A field robot's wheel leg is a welded box, and this piece closes its outboard side above the wheel motor. Measured from the steering axis (x, outward) and the ground (z), the two side walls have inner faces 248 mm apart and reach outboard to x = −60 or beyond; the top plate's underside is at z = 908, and a 6 mm hood starts at x = −60, its outer face flat at z = 560 for 100 mm and falling at 45° to the walls at z = 480. The motor, 160 mm across on an axle at z = 425, is pushed through from inboard, and two cables of 20 and 8 mm cross near z = 880 at mid-width. In turns, the tyre at x = 100 brings 6.5 kN upward and 4.5 kN outward at the ground; the box's inboard plate is centred at x = −144, and 48 are needed a year, for outdoor use.

This plate and the inboard one, 80 mm apart, work as the box's two flanges. At the top it carries (6.5 × 244 + 4.5 × 908) ÷ 80 = 71 kN if the walls take no share.

I cut it from 8 mm S355 by laser, flat, and weld it between the walls. The cables need a notch 64 wide and 60 deep in the top edge. That leaves 184 × 8 mm, or 48 MPa.

Below, the plate arches over the motor with its crown at z = 549, which is 44 mm above the motor and 5 mm below the hood's inner face, so the hood's edge has a plate to weld to. Ending at the hood's shoulder would put a sudden stop in the weld there. Instead, a horn 18 wide runs down each wall past z = 480 and tapers out at z = 379. The horns clear the motor by 26 mm.

CAD program (build123d, mm):

```python
"""Leg back."""

from functools import cache
from build123d import *

TYRE_D = 850
HUB_Z = TYRE_D / 2
LEG_WIDTH = 260
LEG_OUT = -60
LEG_WALL = 6
LEG_BACK = 8
LEG_TOP = 908
LEG_ARCH = 46
LEG_HORN = (18, 56)
WEST = (-1, 0, 0)


def outline(points, plane=Plane.XY, radius=0):
    with BuildSketch(plane, mode=Mode.PRIVATE) as shape:
        Polygon(*points, align=None)
        if radius:
            fillet(shape.vertices(), radius)
    return shape.sketch


def rounded(size, radius, spots=((0, 0),), plane=Plane.XY):
    with BuildSketch(plane, mode=Mode.PRIVATE) as shape:
        with Locations(*spots):
            RectangleRounded(size[0], size[1], radius)
    return shape.sketch


LEG_HALF = LEG_WIDTH / 2
LEG_INNER = LEG_HALF - LEG_WALL


def leg_arch(x, *side):
    """A plate between the leg's walls that arches over the motor; side runs from its tip on one wall up to the crown, measured from the axle."""
    half = [(LEG_INNER, LEG_TOP), *[(y, HUB_Z + z) for y, z in (*side, (LEG_ARCH, LEG_INNER))]]
    return outline([*half, *[(-y, z) for y, z in reversed(half)]], Plane.YZ.offset(x))


@cache
def make_leg_back():
    edge, taper = LEG_INNER - LEG_HORN[0], LEG_HORN[1]  # a horn runs down each wall past the hood's shoulder and tapers out below the axle
    with BuildPart() as back:
        extrude(leg_arch(LEG_OUT, (LEG_INNER, -LEG_ARCH), (edge, taper - LEG_ARCH), (edge, LEG_ARCH)), LEG_BACK, dir=WEST)
        extrude(rounded((64, 120), 16, [(0, LEG_TOP)], Plane.YZ.offset(LEG_OUT)), -LEG_BACK, mode=Mode.SUBTRACT)  # cable way
    return back.part


result = make_leg_back()
```
